Some of a test station's air gear stands low in its frame, on a shelf that this brief asks for.

Datum: middle of the frame's front face; height from the top of the base rails.
- Four rails, 40 mm wide, run front to rear at x = ±258 and ±430. All have slots for M6 nuts. The frame is 900 wide.
- Foot studs of 16 mm rise through at (±385, 65). Brackets lie on the outer rails up to y = 82.
- An upright panel stands at y = 295.
- Two pressure controllers, 0.4 kg each, screwed from above with M4 at y = 104 and x = 63, 133, 214 and 284.
- Two valves, 0.5 kg each, with M4 threads in their undersides at x = 50 and 199, y = 195 and 215.

Condensate may drip on it. Ten are needed a year.

Two kilograms of gear on four rails needs no folded rim. A flat stainless sheet, laser-cut, resists condensate without paint.

The longest free span is 476 mm, between the inner rails. A sheet 2.66 mm thick sags about 0.5 mm there under its own weight, and 0.6 mm more if all the gear stood in the middle. That is harmless.

It measures 890 x 228 mm and ends 1 mm before the upright panel. The front corners are notched 80 x 22 mm, which clears the foot studs and the brackets. Four M6 screws hold it on the outer rails.

The controllers' holes are sized for M4 clinch nuts, so a controller can be changed from above. The nuts must be the hardened stainless kind made for stainless sheet: ordinary ones are too soft to bite into it. The valves get plain 4.5 mm holes and are screwed on from below before the tray goes in. The long edges are broken 0.3 mm by hand.

The model, in CadQuery:

```python
"""Tray."""

import cadquery as cq

SIDES = (-1, 1)
CLEAR = {3: 3.4, 4: 4.5, 5: 5.5, 6: 6.6, 8: 9, 10: 11}
CLINCH_HOLE = {4: 5.4, 6: 8.7}
THICK = 2.66
EDGE_BREAK = 0.3  # on the cut edges that a hand meets
P = 40
WIDTH = 900
POST_X = (WIDTH - P) / 2
TRAY_W = 890
TRAY_Y = 66
PANEL_Y = 295
TRAY_SCREWS = [(s * POST_X, y) for s in SIDES for y in (160, 270)]
ITV_X = (98, 249)
ITV_Y = 104
ITV_SCREW = 35
SOLENOID_X = (50, 199)
SOLENOID_Y = 205
SOLENOID_SCREW = 10

# clears the feet's studs
notches = (
    cq.Workplane("XY")
    .pushPoints([(s * TRAY_W / 2, TRAY_Y) for s in SIDES])
    .rect(160, 44)
    .extrude(THICK)
    .edges("|Z")
    .fillet(5)
)

tray = (
    cq.Workplane("XY")
    .box(TRAY_W, PANEL_Y - 1 - TRAY_Y, THICK, centered=(True, False, False))
    .translate((0, TRAY_Y, 0))
    .edges("|Z")
    .fillet(3)
    .cut(notches)
    .pushPoints(TRAY_SCREWS)
    .circle(CLEAR[6] / 2)
    .extrude(THICK, combine="cut")
    .pushPoints([(x + s * ITV_SCREW, ITV_Y) for x in ITV_X for s in SIDES])
    .circle(CLINCH_HOLE[4] / 2)
    .extrude(THICK, combine="cut")
    .pushPoints([(x, SOLENOID_Y + s * SOLENOID_SCREW) for x in SOLENOID_X for s in SIDES])
    .circle(CLEAR[4] / 2)
    .extrude(THICK, combine="cut")
)

# the long edges of the sheet's cut faces
result = tray.edges().filter(lambda e: e.geomType() == "LINE" and e.Length() > 80).chamfer(EDGE_BREAK)
```
